This bracket carries the rear corner of a ball robot's left folding tray, and one mast of its catch net. It stands on the back of a 1.5 mm steel plate.

Datums: x leftward from the robot's middle, y backward from the plate's back face, z from the tray's pivot.

- Plate: ends at x 97.5; holes for 3.5 mm screws at x 82, z −1 and −73.
- Tray pivot: an M4 screw along y at x 110; its seat is at y 8.1.
- Tray: its sloping side wall fills y 0 to 7.2 outboard of x 98. The open tray's end, at about x 99.5, must be stopped 54 to 78 mm under the pivot, with 25 N. As the tray folds upright, its rim sweeps in to x 89 at the same y.
- Mast: an 8 mm upright rod at x 95, y 19.5, dropped in from above, at least 55 mm deep.

Go no higher than z +17, where the folded tray's flange comes to rest. It is used indoors and seen from behind; 2,000 a year.

Pivot, stop, mast and screws all lie in different places, and one ABS moulding can join them at this volume.

It is a shallow box, 66 mm wide, 127 high and 15 deep, with 2.5 mm walls. It opens toward the plate, so the smooth side is the one seen, and thin ribs stiffen the inside. Two bosses reach forward to the plate and take the 3.5 mm screws. The box itself stands 7.5 mm off the plate, which leaves the tray's wall free to swing. The pivot boss is 12 mm across and takes a melted-in M4 insert, since the tray's screw may be removed often.

The stop is a 3 mm rib with three gussets. Its face leans 1.2°, as the tray's end does, so the load spreads over its height.

Two slides form the mast's socket and meet half way, round a ledge with a 5 mm hole. The rod stands on that ledge, 63.5 mm deep. The slide's 0.5° draft widens the socket from 8.3 mm at the ledge to 9.4 mm at the mouth, so the rod can lean by about 0.8°.

CAD program (FreeCAD, mm):

```python
"""Left hinge block. Here x runs rightward from the robot's middle, so the block lies at negative x;
the plate's back face is at y -40.5, and the tray's pivot at z 455."""

import math
import FreeCAD as App
import Part
from FreeCAD import Vector

WALL = 2.5
DRAFT = 1
RIB_DRAFT = 0.5
SHEET = 1.5
PILOT = {2.9: 2.45, 3.5: 2.95}  # at the mouth of the cored hole
INSERT_HOLE = 5
REAR_Y = -42
BLOCK_X, BLOCK_Y, BLOCK_Z, BLOCK_SCREW_X, BLOCK_SCREW_ZS = (54, 120), (-33, -18), (345, 472), 82, (382, 454)
BLOCK_RIDGE_X, MAST_AT, MAST_HOLE, MAST_BOSS = 61, (95, -21), 8.3, 14  # a socket for each 8 mm mast of the net
MAST_LEDGE = (5, 2.5)  # bore and thickness of the ledge that the mast stands on
TRAY_X = 110
TRAY_Z = 455
TRAY_RISE = 1.2
TRAY_IN = -12
TRAY_STOP_Z, TRAY_STOP_H, TRAY_STOP_T = (377, 401), 7.5, 3
PIVOT_BOSS = 12
PIVOT_SINK = 0.6


def sin(angle):
    return math.sin(math.radians(angle))


def cos(angle):
    return math.cos(math.radians(angle))


def tan(angle):
    return math.tan(math.radians(angle))


def corner_at(corners, k, y=0):
    """The corner's point, the directions to its two neighbours, and half the angle between them."""
    p, before, after = (Vector(c[0], y, c[1]) for c in (corners[k], corners[k - 1], corners[(k + 1) % len(corners)]))
    a, b = (before - p).normalize(), (after - p).normalize()
    return p, a, b, math.degrees(a.getAngle(b)) / 2


def outline(corners, y):
    """A closed wire at y through corners (x, z), or (x, z, radius) where they are round."""
    turns = []
    for k, corner in enumerate(corners):
        r = corner[2] if len(corner) > 2 else 0
        p, a, b, half = corner_at(corners, k, y)
        turns.append((p + a * (r / tan(half)), p + (a + b).normalize() * (r / sin(half) - r), p + b * (r / tan(half))) if r else (p, None, p))
    edges = []
    for (start, middle, end), following in zip(turns, turns[1:] + turns[:1]):
        if middle is not None:
            edges.append(Part.Arc(start, middle, end).toShape())
        edges.append(Part.makeLine(end, following[0]))
    return Part.Wire(edges)


def rect(u0, u1, v0, v1, r=0):
    return [(u0, v0, r), (u1, v0, r), (u1, v1, r), (u0, v1, r)]


def inset(corners, by):
    moved = []
    for k, corner in enumerate(corners):
        r = corner[2] if len(corner) > 2 else 0
        p, a, b, half = corner_at(corners, k)
        p = p + (a + b).normalize() * (by / sin(half))
        moved.append((p.x, p.z, max(r - by, 0)))
    return moved


def prism(corners, start, end, draft):
    """The outline drawn from start to end along y; it narrows toward end by the draft."""
    far = inset(corners, abs(end - start) * tan(draft))
    return Part.makeLoft([outline(corners, start), outline(far, end)], True, True)


def wedge(u0, u1, v0, v1, start, end, draft):
    """A sharp-cornered rectangle drawn from start to end along y; it narrows toward end by the draft."""
    u0, u1 = sorted((u0, u1))
    (y0, a), (y1, b) = sorted(((start, 0), (end, abs(end - start) * tan(draft))))
    return Part.makeWedge(u0 + a, y0, v0 + a, v0 + b, u0 + b, u1 - a, y1, v1 - a, v1 - b, u1 - b)


def rod(at, d, axis, start, end, draft):
    """A round of diameter d at start, which narrows toward end by the draft."""
    origin = {"y": Vector(at[0], start, at[1]), "z": Vector(at[0], at[1], start)}[axis]
    way = math.copysign(1, end - start)
    direction = {"y": Vector(0, way, 0), "z": Vector(0, 0, way)}[axis]
    length = abs(end - start)
    return Part.makeCone(d / 2, d / 2 - length * tan(draft), length, origin, direction)


def edges_at(part, y):
    """The edges that lie at that y."""
    return [e for e in part.Edges if all(abs(v.Y - y) < 0.01 for v in e.Vertexes)]


def tray_stop(side, root, top):
    """A rib with three gussets; its face leans as the tray's end does, which bears on all of it."""
    face = lambda z: TRAY_X + TRAY_IN / cos(TRAY_RISE) + (TRAY_Z - z) * tan(TRAY_RISE) + 0.05
    low, high = TRAY_STOP_Z
    solids = [prism([(side * (face(z) - back), z) for z, back in ((low, 0), (high, 0), (high, TRAY_STOP_T), (low, TRAY_STOP_T))], root, top, RIB_DRAFT)]
    for z in (low + 2, (low + high) / 2, high - 2):
        x = face(z) - TRAY_STOP_T + 0.5
        section = lambda y, reach, t: outline(rect(side * (x - reach), side * x, z - t / 2, z + t / 2), y)
        solids.append(Part.makeLoft([section(root, TRAY_STOP_H, 1.8), section(top, 1, 1.4)], True, True))
    return solids


def mast_socket(side):
    """Two cores, which meet half way; the lower one ends in a spigot, round which the ledge forms."""
    centre, middle, (bore, t) = (side * MAST_AT[0], MAST_AT[1]), sum(BLOCK_Z) / 2, MAST_LEDGE
    lower, upper = (rod(centre, MAST_HOLE + 2 * abs(end - tip) * tan(RIB_DRAFT), "z", end, tip, RIB_DRAFT) for end, tip in ((BLOCK_Z[0] - 60, middle - t), (BLOCK_Z[1] + 60, middle)))
    return [lower, rod(centre, bore, "z", middle - t, middle, DRAFT), upper]


side = -1

(face, back), (low, top), seat, floor = BLOCK_Y, BLOCK_Z, REAR_Y + SHEET, BLOCK_Y[1] - WALL
body = rect(side * BLOCK_X[0], side * BLOCK_X[1], low, top, 4)
screws, pivot, (x, y), r = [(side * BLOCK_SCREW_X, z) for z in BLOCK_SCREW_ZS], (side * TRAY_X, TRAY_Z), MAST_AT, MAST_BOSS / 2

block = prism(body, face, back, DRAFT)
block = block.makeFillet(1.5, edges_at(block, back))
block = block.cut(prism(inset(body, WALL), face, floor, DRAFT))

pads = []
for z in (*BLOCK_SCREW_ZS, sum(BLOCK_SCREW_ZS) / 2):
    pads.append(wedge(side * (BLOCK_X[0] + 2), side * (BLOCK_X[1] - 2), z - 0.9, z + 0.9, floor, face + 1.5, RIB_DRAFT))
pads.append(wedge(side * (BLOCK_SCREW_X - 0.9), side * (BLOCK_SCREW_X + 0.9), low + 2, top - 2, floor, face + 1.5, RIB_DRAFT))
pads.append(prism(rect(side * (BLOCK_RIDGE_X - 2.5), side * (BLOCK_RIDGE_X + 2.5), low + 3, top - 3, 1), back, back + 1.5, 20))
pads.append(wedge(side * (x - r), side * (x + r), low + 2, top - 2, floor, y - r, DRAFT))

ridge = wedge(side * (x - r), side * (x + r), low + 0.3, top - 0.3, floor, y + r, DRAFT)
pads.append(ridge.makeFillet(4, [e for e in edges_at(ridge, y + r) if e.Length > 2 * MAST_BOSS]))

pads += [rod(at, 7.8, "y", floor, seat, RIB_DRAFT) for at in screws]
pads.append(rod(pivot, PIVOT_BOSS, "y", floor, face + PIVOT_SINK, DRAFT))
pads += tray_stop(side, y - r, face - TRAY_STOP_H)
block = block.multiFuse(pads).removeSplitter()

holes = [rod(at, PILOT[3.5], "y", seat, floor, RIB_DRAFT) for at in screws]
holes.append(rod(pivot, INSERT_HOLE, "y", face + PIVOT_SINK, floor, RIB_DRAFT))
holes += mast_socket(side)
for hole in holes:
    block = block.cut(hole)

result = block.removeSplitter()
Part.show(result)
```
